A technician focuses a hand-held microscope with one thumb, by turning this part. It drives a lens carriage along its axis through the carriage's male thread, M7 x 0.5.

Zero is the rear cheek of the frame, and distances run forward. The front cheek is at 9.2 mm. At mid-travel the carriage's thread lies from 2.3 to 8.0 mm, the rearmost 0.35 mm of it chamfered, and it moves 2 mm either way. Two PTFE washers, 12 mm outside, 7.5 mm inside and 1 mm thick, go between this part and the cheeks; nothing else centres them. The frame's bridges pass 11.2 mm from the axis on both sides. The housing's faces lie 9 mm above and below the axis, with openings from 0.2 to 8.8 mm.

The part must stand at least 1 mm out of both faces. At the end of travel a thumb may push with 30 N, which puts 270 N on the thread. The whole probe should be light. 5,000 a year.

Aluminium 6061 keeps the wheel at about 6 g, where brass would weigh 20 g. It is turned from bar and anodised for wear, with the thread masked.

The wheel is 21 mm across, so it stands 1.5 mm out of each face. A diamond knurl gives the thumb its grip; its crests rise to about 10.75 mm from the axis and still clear the bridges by 0.45 mm. The width is 8 mm, which leaves 0.3 mm at each side of the openings.

Each face has a recess 12.1 mm across and 0.5 mm deep. It centres the washer and lets half its thickness disappear, so wheel and washers measure 9.0 mm between cheeks 9.2 mm apart.

That leaves 7 mm of thread. With the carriage fully forward about 3.3 mm of it is engaged, more than six turns, and 270 N shears it at under 10 MPa.

CAD program (FreeCAD, mm):

```python
"""Focus wheel. Z is its axis and points to the rear; the rear cheek, the brief's zero, lies at Z 70.5."""

import FreeCAD as App
import Part
from FreeCAD import Vector

WHEEL_X = 62
WHEEL_W = 8
WHEEL_D = 21
FOCUS_THREAD = 7
WASHER_D = 12
WASHER_SUNK = 0.5

# the rim's diamond knurl is rolled on, and drawn plain
wheel = Part.makeCylinder(WHEEL_D / 2, WHEEL_W, Vector(0, 0, WHEEL_X))
rims = [e for e in wheel.Edges if isinstance(e.Curve, Part.Circle)]
wheel = wheel.makeChamfer(0.4, rims)

wheel = wheel.cut(Part.makeCylinder(FOCUS_THREAD / 2, WHEEL_W, Vector(0, 0, WHEEL_X)))

# a flat-bottomed washer recess with a chamfered mouth in each face
recess_r = (WASHER_D + 0.1) / 2
for z, inward in ((WHEEL_X, 1), (WHEEL_X + WHEEL_W, -1)):
    centre = Vector(0, 0, z)
    axis = Vector(0, 0, inward)
    wheel = wheel.cut(Part.makeCylinder(recess_r, WASHER_SUNK, centre, axis))
    wheel = wheel.cut(Part.makeCone(recess_r + 0.15, recess_r, 0.15, centre, axis))

result = wheel
Part.show(result)
```
